A loom of five cables, about 44 mm across, runs through a plastic liner along a turning joint, and bends away at once at both ends. Design the end piece that leads it out of the liner; one fits each end, 120 a year.

The liner has a bore of Ø50. Each of its ends is a spigot of Ø56.1, 12 mm long, that starts 0.5 mm outside the joint. At one end the joint's face is a steel flange with a hole of Ø100, at the other a steel tube of Ø70. The liner floats, and only the two end pieces keep it from sliding out, so they must not pass through either opening. At the tube's end, a motor mount leaves a radius of 72 mm free.

The joint turns half a turn each way under the loom, all day, without grease. The end piece must go on without tools beyond a mallet.

The cables slide and twist over this edge without grease, so it has to be smooth, large in radius and kind to rubber. I turn it from acetal tube, which slides dry.

The bore is 50 mm, flush with the liner, and opens through a 20 mm radius. A socket of Ø56, 12 mm deep, is pressed onto the Ø56.1 spigot; 0.1 mm of interference holds it, and it can be knocked off again. Socket, radius and 2 mm of straight bore between them add up to the length of 34 mm.

The outside is 106 mm. It overlaps the flange's 100 mm hole by 3 mm all round, so the liner can't be drawn through, and stays 19 mm inside the room beside the motor. A flat ring remains outside the radius, and the outer edge is chamfered by 2 mm.

The part in CadQuery (millimetres):

```python
"""Bell mouth."""

import cadquery as cq

LINER_BORE = 50
BELL_D = 106
BELL_LENGTH = 34
BELL_RADIUS = 20
BELL_SOCKET = (56, 12)
BELL_INSIDE = [(BELL_SOCKET[0] + 1, 0), (BELL_SOCKET[0], 0.5), BELL_SOCKET, (LINER_BORE, BELL_SOCKET[1])]
BELL_OUTSIDE = [(BELL_D - 4, BELL_LENGTH), (BELL_D, BELL_LENGTH - 2), (BELL_D, 0)]


def section(points):
    """The half section of a round piece, from (diameter, z)."""
    return cq.Workplane("XZ").polyline([(d / 2, z) for d, z in points]).close()


bell = (
    section([*BELL_INSIDE, (LINER_BORE, BELL_LENGTH), *BELL_OUTSIDE])
    .revolve(360, (0, 0), (0, 1))
    .faces(">Z")
    .edges(cq.selectors.RadiusNthSelector(0))
    .fillet(BELL_RADIUS)
)

result = bell
```
